We need the piece that carries two dive lamps on top of an underwater vehicle's foam float. Users must be able to slide the lamps sideways and take them off with one hex key.

Measure from the vehicle's centreline. Each lamp stands on a foot 50 mm long and 22 wide, centred 110 mm out to either side, with two M5 screws 36 mm apart along the line between the lamps. The float has a groove for your part, 20.2 mm wide and 20 deep, with 264 mm of straight length and round ends beyond. The feet sit level with the float's deck.

A lamp with its arm weighs about 0.45 kg and can lean out 250 mm from its foot. It works in fresh and salt water and gets knocked on pool edges. Ten a year.

Sliding lamps call for a continuous slot, so this is a length of 20 × 20 T-slot extrusion in 6063 aluminium, sawn to length and painted on its exposed face. It fills the groove's 20 mm depth, and its upper slot lies level with the deck. Stainless M5 strip nuts run in the 6 mm slot, one under each foot. The track has no screws of its own to the float: epoxy holds it in the groove.

A leaning lamp gives 0.45·9.81·0.25 = 1.1 N m. Leaning sideways, over screws 36 mm apart, that is about 31 N; leaning fore or aft, over the profile's half-width of 10 mm, it is about 55 N at each screw. Both are little for an M5 nut behind a 1.8 mm slot lip. A knock on a pool edge is not: taken as 100 N at 250 mm, it gives 25 N m, or 1250 N at each screw fore or aft.

At 264 mm the track fills the groove's straight length and ends 4 mm past the outer screws, at 128 mm. Single nuts under the outer screws therefore wouldn't bear over their whole length. The lamps' weight would allow that, but a knock wouldn't: such a nut bears on as little as 9 mm of lip, 1.6 mm from the lip's root, and there 6063-T6 begins to bend at 2·170·9·1.8²/6/1.6 = 1030 N. Each foot therefore has one strip nut 44 mm long, with both M5 threads 36 mm apart. Centred 110 mm out, it ends flush with the track, at 110 + 22 = 132 mm, and bears over its whole length. Over that length the lip takes 5050 N, against 2500 N from the two screws. A heavier lamp should still be slid inward. The nuts go in before the track is fitted.

The part in CadQuery (millimetres):

```python
"""Lamp track. It runs along z from one end, at z = 0; the vehicle's centreline is at z = 132."""

import cadquery as cq

RAIL, RAIL_CORNER, RAIL_BORE, RAIL_CORE = 20, 1.5, 4.2, 7.8
SLOT_W, SLOT_LIP, SLOT_ROOM, SLOT_SIDE = 6, 1.8, 11, 1.6
TRACK_L = 264  # a foot's 44 mm strip nut, centred 110 mm out, ends flush with the track

# The T-slot section, corner by corner.
half, lip, core = RAIL / 2, RAIL / 2 - SLOT_LIP, RAIL_CORE / 2
floor = SLOT_ROOM / 2 - (lip - SLOT_SIDE - core)
slot = [(half, SLOT_W / 2), (lip, SLOT_W / 2), (lip, SLOT_ROOM / 2), (lip - SLOT_SIDE, SLOT_ROOM / 2), (core, floor)]
flipped = [(x, -y) for x, y in slot]

groove = cq.Workplane("XY").polyline([*flipped, *slot[::-1]]).close().extrude(TRACK_L)

bar = (
    cq.Workplane("XY")
    .box(RAIL, RAIL, TRACK_L, centered=(True, True, False))
    .edges("|Z")
    .fillet(RAIL_CORNER)
    .faces(">Z")
    .workplane(origin=(0, 0, TRACK_L))
    .hole(RAIL_BORE)
)
for i in range(4):
    bar = bar.cut(groove.rotate((0, 0, 0), (0, 0, 1), 90 * i))

result = bar
```
